- Closes a drone's slide-in battery for good, holds its charge board in place and gives the drone's latch an edge to catch. 100,000 a year, plus spares.
- Datum: the tray's rim as z = 0, x = 0 on the centreline, front end toward -y.
- Tray: ABS, 28 mm wide, y = -28 to 49.8, front corners chamfered. Walls 1 mm; a cross wall for the cell's space at y = -15.5 to -14.4, its top 0.6 mm below the rim. The rim is open for the contacts at the front, x = -4.7 to 4.7, and for the charging plug at x = 14, y = -25.8 to -17.2.
- The bay's roof is 1.4 mm above the rim.
- Charge board: top at z = -4.2, y = -26.7 to -16.3, lying loose on ledges. Its charger heats the area round x = -8.7, y = -22.1, and works only with the pack out of the drone. Its charge lamp, at x = -5.3, y = -23.1, must be seen from above.
- A contact receptacle on the board, 9 mm wide, its top at z = -0.1, ends at y = -21.5. Blades push it toward +y when the pack goes in. The board must never press on the cell behind it.
- The latch's barb reaches down to z = 0.2 behind the rear edge; foam pads press the pack against it with 5 N.

The pack is never opened, so the lid is ABS like the tray and is welded on by ultrasound. Screws would need bosses beside the cell, where there is no room. A plain plate would spread the energy over the whole 1 mm of the rim and weld unevenly. So a pointed ridge under the plate, 0.25 mm high and 0.3 mm wide, melts first. It follows the middle of the tray's rim in five straight runs, which leave out the corners and the openings.

It is a flat plate, 1 mm thick, which leaves 0.4 mm under the bay's roof. The barb catches the upper 0.8 mm of its rear edge, enough to hold 5 N. The top front edge is chamfered so that the pack slides in without catching. A lip, 0.5 mm deep, locates the lid before welding, sideways and against the tray's rear wall, with 0.05 mm of play. Until the ridge melts, it holds the lid 0.25 mm up, and the lip still reaches 0.25 mm into the tray. Its front leg passes over the cross wall and stops nothing, so the welding fixture must push the lid back until the lip meets the rear wall.

Two posts, 4.1 mm long, keep the charge board's rear edge on the ledges without screws. The receptacle, 0.1 mm under the plate, keeps the front edge down. The posts end 0.1 mm above the board, because a 1 mm board can be 0.1 mm thicker, and with posts of 4.2 mm it would hold the lid off the rim. A rib stands 0.1 mm behind the receptacle. When the blades are pushed in, the receptacle leans on the rib, and the force goes into the shell and not through the board to the cell.

Four slots above the charger let warm air out while the pack charges outside the drone, and the charge lamp shows through the innermost. No feature faces sideways, so the mould needs no slides.

The part in FreeCAD (millimetres):

```python
"""Battery lid. The tray's rim lies at z = 32.6 here."""

import math
import FreeCAD as App
import Part
from FreeCAD import Vector

DRAFT = 1.0
RIB_DRAFT = 0.6
BOARD_T = 1
PACK_HALF = 14
PACK_Y = (-28, 49.8)
PACK_Z = (20, 33.6)
PACK_WALL = 1
PACK_LEAD_IN, SILL_LEAD_IN, LEAD_SLOPE = 1, 0.6, 30  # chamfers on the front corners and on the top front edge, and their slope in degrees
CHARGE_LAMP = (-5.3, -23.1)
CHARGER_Y = (-26.7, -16.3)
CHARGER_Z = 27.4
CHARGER_CHIP = (-8.7, -22.1)
BULKHEAD_Y = (-15.5, -14.4)
VENT = (1.1, 5, 2.1)
WELD_RIDGE = (0.3, 0.25)  # the energy director: wide, high
WELD_RUNS = [((-13.5, -25.6), (-13.5, 48.8)), ((-13, 49.3), (13, 49.3)), ((13.5, -16.7), (13.5, 48.8)),
             ((-12.2, -27.5), (-5.2, -27.5)), ((5.2, -27.5), (12.2, -27.5))]  # along the middle of the tray's rim, clear of its corners and openings
CONTACT_Z = 30.4
HEADER_HALF = 4.5
RECEPTACLE_BACK = -21.5


def tan(degrees):
    return math.tan(math.radians(degrees))


def both(half):
    """A whole outline, anticlockwise, from its left half."""
    return [(-x, y) for x, y in reversed(half) if x] + list(half)


def ring(points, z):
    """A closed outline at height z."""
    return Part.makePolygon([Vector(x, y, z) for x, y in points + points[:1]])


def peg(x, y, z0, z1, d, draft=RIB_DRAFT):
    """A round boss, d across at z0, that narrows toward z1."""
    high = abs(z1 - z0)
    return Part.makeCone(d / 2, d / 2 - high * tan(draft), high, Vector(x, y, z0), Vector(0, 0, z1 - z0))


def bar(x0, x1, y0, y1, z0, z1, draft=RIB_DRAFT):
    """A rib with that outline at z0, which narrows toward z1."""
    by = abs(z1 - z0) * tan(draft)
    foot = ring([(x0, y0), (x1, y0), (x1, y1), (x0, y1)], z0)
    tip = ring([(x0 + by, y0 + by), (x1 - by, y0 + by), (x1 - by, y1 - by), (x0 + by, y1 - by)], z1)
    return Part.makeLoft([foot, tip], True, True)


def along_x(profile, x0, x1):
    """A side view (y, z) drawn from x0 to x1."""
    wire = Part.makePolygon([Vector(x0, y, z) for y, z in profile + profile[:1]])
    return Part.Face(wire).extrude(Vector(x1 - x0, 0, 0))


LID_Z = PACK_Z[1] - PACK_WALL


def pack_outline():
    """From above, with the nose's corners chamfered."""
    return both([(PACK_HALF - PACK_LEAD_IN, PACK_Y[0]), (PACK_HALF, PACK_Y[0] + PACK_LEAD_IN / tan(LEAD_SLOPE)), (PACK_HALF, PACK_Y[1])])


def weld_ridge(a, b):
    """A straight run of the energy director from a to b, pointing down from the plate."""
    wide, high = WELD_RIDGE
    way = Vector(*b, 0) - Vector(*a, 0)
    profile = [(-wide / 2, LID_Z), (wide / 2, LID_Z), (0, LID_Z - high)]
    ridge = along_x(profile, 0, way.Length)
    ridge.Placement = App.Placement(Vector(*a, 0), App.Rotation(Vector(0, 0, 1), math.degrees(math.atan2(way.y, way.x))))
    return ridge


def charger_vents(z):
    wide, long, pitch = VENT
    r, reach = wide / 2, (long - wide) / 2
    y = CHARGER_CHIP[1]
    slots = []
    for i in range(4):
        x = CHARGE_LAMP[0] - i * pitch
        a, b = Vector(x + r, y - reach, z), Vector(x + r, y + reach, z)
        c, d = Vector(x - r, y + reach, z), Vector(x - r, y - reach, z)
        edges = [Part.LineSegment(a, b).toShape(),
                 Part.Arc(b, Vector(x, y + long / 2, z), c).toShape(),
                 Part.LineSegment(c, d).toShape(),
                 Part.Arc(d, Vector(x, y - long / 2, z), a).toShape()]
        slots.append(Part.Face(Part.Wire(edges)).extrude(Vector(0, 0, PACK_WALL)))
    return slots


def lip_block(wide, long):
    middle = (BULKHEAD_Y[0] + PACK_Y[1] - PACK_WALL) / 2
    return Part.makeBox(wide, long, 0.5, Vector(-wide / 2, middle - long / 2, LID_Z - 0.5))


def make_battery_lid():
    lid = Part.Face(ring(pack_outline(), LID_Z)).extrude(Vector(0, 0, PACK_WALL))
    lid = lid.cut(along_x([(PACK_Y[0], PACK_Z[1] - SILL_LEAD_IN + 0.05), (PACK_Y[0] + SILL_LEAD_IN / tan(LEAD_SLOPE), PACK_Z[1] + 0.05), (PACK_Y[0], PACK_Z[1] + 0.05)], -20, 20))

    # lip that locates it for welding
    wide, long = 2 * (PACK_HALF - PACK_WALL), PACK_Y[1] - PACK_WALL - BULKHEAD_Y[0]
    parts = [lip_block(wide - 0.1, long - 0.1).cut(lip_block(wide - 1.9, long - 1.9))]
    parts += [weld_ridge(a, b) for a, b in WELD_RUNS]  # melts away in the weld
    parts += [peg(x, CHARGER_Y[1] - 1.1, LID_Z + 0.1, CHARGER_Z + BOARD_T + 0.1, 1.6, DRAFT) for x in (-11.5, 5.3)]  # hold the charge board down, with room for one 0.1 thicker
    parts.append(bar(-HEADER_HALF, HEADER_HALF, RECEPTACLE_BACK + 0.1, RECEPTACLE_BACK + 1.1, LID_Z + 0.1, CONTACT_Z - 0.6))  # takes the push of the blades, so that the board never bears on the cell
    lid = lid.multiFuse(parts).removeSplitter()
    return lid.cut(charger_vents(LID_Z))


result = make_battery_lid()
Part.show(result)
```
